Two of these hang the left end of a server's front cover in its chassis handle and act as a loose hinge while the other end swings out; 40,000 are needed a year. Each is held in a plastic boss with a 3.48 mm through hole 8 mm long, under a counterbore 5.9 mm across and 1.2 mm deep in the end wall. From that wall's outer face, the handle's 4 mm hole begins 0.4 to 1.8 mm out and is at least 5 mm deep. A forward pull puts up to 50 N across the pin, and nothing may stand proud of the wall round it.

The collar lies loose in its counterbore, so a 50 N side load at the tip bends a 3.5 mm pin hardest at the mouth of the 3.48 mm hole, 5.4 mm back: 50 x 5.4 / 4.2 mm³ = 64 MPa. That is little for steel. A moulded plastic peg would root at the wall's face, 4.2 mm back, and its 50 x 4.2 / 4.2 mm³ = 50 MPa is close to yield.

Cold heading suits a small pin with a collar at 40,000 a year. The steel is C10C, nickel plated against rust.

- **Shank:** 8 mm long, with a rolled knurl that bites into the 3.48 mm hole.
- **Collar:** 5.5 mm across and 1.2 mm thick. It stops the pressing at the right depth and ends flush with the wall.
- **Nose:** 3.5 mm in the 4 mm hole, loose enough to hinge. Its end tapers by 0.6 mm a side over 1.2 mm, to find the hole.

The model, in CadQuery:

```python
"""Fixed pin."""

import cadquery as cq
from math import radians, tan

LENGTH = 431.6
DRAFT = 1.5
PIN_D = 3.5
PIN_OUT = 3.8
PIN_Z = 14
COLLAR_D = 5.5
COLLAR_T = 1.2
KNURL_L = 8
TIP_X = LENGTH / 2 + PIN_OUT
END_X = LENGTH / 2 - PIN_Z * tan(radians(DRAFT))  # the end wall's outside, at the pins
SINK_X = END_X - COLLAR_T  # seat of a fixed pin's collar, which lies flush with the end wall


def pin_profile(nose):
    """Radius and height from the collar's seat: shank, collar, then the nose.

    The shank is drawn plain; the crests of its rolled knurl rise to about 3.7 across.
    """
    r, big = PIN_D / 2, COLLAR_D / 2
    return [(0, -KNURL_L), (r - 0.2, -KNURL_L), (r, 0.5 - KNURL_L), (r, 0), (big - 0.2, 0), (big, 0.2),
            (big, COLLAR_T - 0.2), (big - 0.2, COLLAR_T), (r, COLLAR_T), *nose, (0, nose[-1][1])]


FIXED_PIN = pin_profile([(PIN_D / 2, TIP_X - SINK_X - 1.2), (PIN_D / 2 - 0.6, TIP_X - SINK_X)])

result = cq.Workplane("XZ").polyline(FIXED_PIN).close().revolve(360, (0, 0, 0), (0, 1, 0))
```
